- Turns a robot's forearm tube by a toothed belt, and also sets the preload of the tube's thrust bearing.
- Tube: hardened steel, 25.35 mm across. Two seats, 4.1 wide and 1 deep, are drilled on opposite sides, 5.65 ahead of the bearing's last washer.
- That washer is 25.4 inside and 39.7 outside.
- Belt: XL (5.08 pitch), 9.5 wide, running from 0.5 to 10 ahead of the washer. Its motor pulley has 10 teeth, and the tube must turn 2.8 times slower.
- Torque at the tube: 4.4 N m peak, both ways.
- Dry room, 150 a year.

The ratio fixes 28 teeth, 44.8 across the tips. At 4.4 N m the belt pulls 4.4 / 0.0226 = 195 N. The hub is turned from 6061-T6, 10.7 long to carry the belt, and its grooves are hobbed.

A set screw can't bite a hardened tube, so two of the four radial M4 stand in the drilled seats and lock by shape. Each sees 4.4 / 0.0127 / 2 = 173 N. The other two press on the plain tube and take up play. Since 28 divides by four, all four holes fall in grooves, and the screws end below the belt.

Four more M4 run lengthwise at radius 16.7, close to the middle of the washer's face, and push on it to set the preload. They lie between the radial ones and keep 2 mm of metal on both sides, to the bore and to the grooves. The bore is 25.38, so the hub slides on by hand.

CAD program (build123d, mm):

```python
"""J4 hub. z = 0 is its rear end, 0.3 ahead of the washer, and z points ahead."""

from math import acos, cos, degrees, dist, pi, radians, sin, tan
from build123d import *

LEAD_IN = 0.5
XL_PITCH = 5.08
XL_LINE = 0.25
XL_GROOVE, HOB_MODULE, HOB_ANGLE = 1.65, 1.5, 20  # XL grooves, cut with a stock hob
HOB_WIDEN = {60: 0, 28: 0.3}  # by teeth: the flanks come within 0.06 of the ISO 5294 groove
J4_TEETH = (28, 10)
TUBE_SEAT = 25.38
HUB = 10.7


def facing(point, way, x_dir=None):
    """A place whose z points the given way."""
    return Plane(point, x_dir=x_dir, z_dir=way).location


def circle_of(radius, count, start=0):
    return [polar(radius, start + k * 360 / count) for k in range(count)]


def polar(radius, angle):
    return radius * cos(radians(angle)), radius * sin(radians(angle))


def above(points, z):
    """Holes or screws that enter from above at height z."""
    return [Pos(x, y, z) for x, y in points]


def radial(radius, angles, z):
    return [facing((*polar(radius, a), z), (*polar(1, a), 0)) for a in angles]


def xl_radius(teeth):
    """Over the teeth of an XL pulley."""
    return teeth * XL_PITCH / (2 * pi) - XL_LINE


HUB_PRELOAD = circle_of(16.7, 4, 45)
QUARTERS = (0, 90, 180, 270)


def corners(points):
    """A turned section's corners: a point (r, z, c) is chamfered by c."""
    out = []
    for k, point in enumerate(points):
        if len(point) == 2:
            out.append(point)
            continue
        r, z, c = point
        for other in (points[k - 1], points[(k + 1) % len(points)]):
            share = c / dist((r, z), other[:2])
            out.append((r + (other[0] - r) * share, z + (other[1] - z) * share))
    return out


def section(points):
    """The face in XZ that a turned piece is revolved from."""
    return Face(Wire.make_polygon([(r, 0, z) for r, z in corners(points)]))


def drilled(*steps):
    """Cuts a stepped hole (diameter, depth), ... at each current place."""
    points = [(0, 0), *[(d / 2, -depth) for d, depth in steps]]
    points += [(0, points[-1][1])] if points[-1][0] else []
    add(Solid.revolve(section(points), 360, Axis.Z), mode=Mode.SUBTRACT)


def plain(d, depth):
    drilled((d, 0), (d, depth))


def hob_shift(teeth):
    return (xl_radius(teeth) - XL_GROOVE) / HOB_MODULE - teeth / 2 + 1.25


def xl_grooves(teeth):
    """The grooves of an XL pulley, with straight flanks."""
    pitch_r, angle = teeth * HOB_MODULE / 2, radians(HOB_ANGLE)
    gap = HOB_MODULE * (pi / 2 - 2 * hob_shift(teeth) * tan(angle)) + HOB_WIDEN[teeth]
    flank = []
    for r in (xl_radius(teeth) - XL_GROOVE, xl_radius(teeth) + 0.1):
        there = acos(pitch_r * cos(angle) / r)
        flank.append(polar(r, degrees(gap / 2 / pitch_r + tan(there) - there - tan(angle) + angle)))
    groove = Face(Wire.make_polygon([(x, -y) for x, y in flank] + flank[::-1]))
    return [Rot(0, 0, k * 360 / teeth) * groove for k in range(teeth)]


HUB_SECTION = [(TUBE_SEAT / 2, 0, LEAD_IN), (xl_radius(J4_TEETH[0]), 0), (xl_radius(J4_TEETH[0]), HUB), (TUBE_SEAT / 2, HUB, LEAD_IN)]

with BuildPart() as part:
    revolve(section(HUB_SECTION), Axis.Z)
    extrude(xl_grooves(J4_TEETH[0]), HUB, dir=(0, 0, 1), mode=Mode.SUBTRACT)
    with Locations(*above(HUB_PRELOAD, HUB)):
        plain(4, HUB)
    with Locations(*radial(xl_radius(J4_TEETH[0]), QUARTERS, HUB / 2)):
        plain(4, 12)

result = part.part
```
